- Sets the play at the pivot of pruning shears. Users take up wear with it in steps of at most 0.03 mm, then lock it.
- Datum: pivot axis; z = 0 is the top of the steel plate on which it bears.
- Bolt: M6 × 0.5, threaded from z = −2.35 to 3.3. It doesn't turn relative to the plate.
- The plate is 1.9 mm thick, with a 9.3 mm hole that this piece must centre.
- A 1.52 mm thick segment on the plate locks the nut. Its screw is 21.1 mm from the pivot, with an 8 mm head, and the segment can slide a little into mesh.
- An ordinary open spanner must fit.
- Holster room: up to z = 5.
- Outdoor use, with sap and grit.
- Yearly need 50,000.

With a 0.5 mm pitch, a step of 0.03 mm needs at least 17 teeth. I take 20, which gives 0.025 mm a tooth.

The teeth stand on a flange 1.5 mm thick, level with the segment. Their tips are 11.2 mm from the axis and their roots 9.2 mm, with 0.7 mm roundings at both. The tips stay well clear of the screw's head, which begins at 17.1 mm.

Above the flange two flats, 14 mm apart, take a common spanner. The top is domed, so it doesn't catch in the holster, and ends at z = 3.6.

A spigot of 9.2 mm diameter and 1.7 mm length goes down into the plate. It centres the plate and lengthens the thread by 1.7 mm without adding height.

Teeth, flats and spigot all lie along one direction, so the nut is pressed and sintered in steel, then tapped, tumbled and blackened.

The part in FreeCAD (millimetres):

```python
"""Toothed nut."""

from math import asin, atan2, cos, degrees, hypot, pi, radians, sin, sqrt
import FreeCAD as App
import Part
from FreeCAD import Vector


def polar(radius, angle):
    return radius * cos(radians(angle)), radius * sin(radians(angle))


BOLT_M = 6
TEETH, TOOTH_TIP, TOOTH_ROOT, TOOTH_R = 20, 11.2, 9.2, 0.7
NUT_FLANGE, NUT_H, NUT_D, NUT_TOP_D, NUT_DOME, NUT_MOUTH, NUT_AF = 1.5, 3.6, 17.4, 9.4, 0.8, 6.8, 14  # 14 mm spanner
SPIGOT_D, SPIGOT_L = 9.2, 1.7  # under the nut: lengthens its thread and centres the lock plate


def flank():
    """The ends of a tooth's straight flank, at its tip and root arcs, as (radius, angle)."""
    x0, y0 = TOOTH_TIP - TOOTH_R, 0
    x1, y1 = polar(TOOTH_ROOT + TOOTH_R, 180 / TEETH)
    way = atan2(y1 - y0, x1 - x0) + asin(2 * TOOTH_R / hypot(x1 - x0, y1 - y0))
    dx, dy = TOOTH_R * cos(way - pi / 2), TOOTH_R * sin(way - pi / 2)
    ends = (x0 + dx, y0 + dy), (x1 - dx, y1 - dy)
    return [(hypot(x, y), degrees(atan2(y, x))) for x, y in ends]


def toothing():
    """The nut's outline of rounded tips and roots."""
    (tip_r, tip_a), (root_r, root_a) = flank()
    pitch = 360 / TEETH
    edges = []
    for k in range(TEETH):
        a = k * pitch
        tip_start = Vector(*polar(tip_r, a - tip_a))
        tip_end = Vector(*polar(tip_r, a + tip_a))
        root_start = Vector(*polar(root_r, a + root_a))
        root_end = Vector(*polar(root_r, a + pitch - root_a))
        next_tip = Vector(*polar(tip_r, a + pitch - tip_a))
        edges += [
            Part.Arc(tip_start, Vector(*polar(TOOTH_TIP, a)), tip_end).toShape(),
            Part.LineSegment(tip_end, root_start).toShape(),
            Part.Arc(root_start, Vector(*polar(TOOTH_ROOT, a + pitch / 2)), root_end).toShape(),
            Part.LineSegment(root_end, next_tip).toShape(),
        ]
    return Part.Wire(edges)


def nut_boss():
    flats = Part.makeBox(NUT_D + 2, NUT_AF, NUT_H, Vector(-(NUT_D + 2) / 2, -NUT_AF / 2, 0))
    barrel = Part.makeCylinder(NUT_D / 2, NUT_H)
    barrel.rotate(Vector(0, 0, 0), Vector(0, 0, 1), 90)  # the seam goes away with the flats
    return barrel.common(flats)


def nut_dome():
    radius = 20
    top = Vector(NUT_TOP_D / 2, 0, NUT_H)
    rim = Vector(NUT_D / 2 + 0.1, 0, NUT_H - NUT_DOME)
    chord = rim - top
    sag = radius - sqrt(radius**2 - (chord.Length / 2) ** 2)
    outward = Vector(-chord.z, 0, chord.x).normalize()
    crown = (top + rim) * 0.5 + outward * sag
    arc = Part.Arc(top, crown, rim).toShape()
    sides = Part.makePolygon([rim, Vector(rim.x, 0, 0), Vector(0, 0, 0), Vector(0, 0, NUT_H), top])
    profile = Part.Face(Part.Wire([arc] + sides.Edges))
    return profile.revolve(Vector(0, 0, 0), Vector(0, 0, 1), 360)


flange = Part.Face(toothing()).extrude(Vector(0, 0, NUT_FLANGE))
spigot = Part.makeCylinder(SPIGOT_D / 2, SPIGOT_L, Vector(0, 0, -SPIGOT_L))
bore = Part.makeCylinder(BOLT_M / 2, SPIGOT_L + NUT_H, Vector(0, 0, -SPIGOT_L))
mouth = Part.makeCone(0, NUT_MOUTH / 2, NUT_MOUTH / 2, Vector(0, 0, NUT_H - NUT_MOUTH / 2))

nut = nut_boss().common(nut_dome()).fuse(flange).fuse(spigot).removeSplitter()
nut = nut.cut(bore).cut(mouth).removeSplitter()

result = nut
Part.show(result)
```
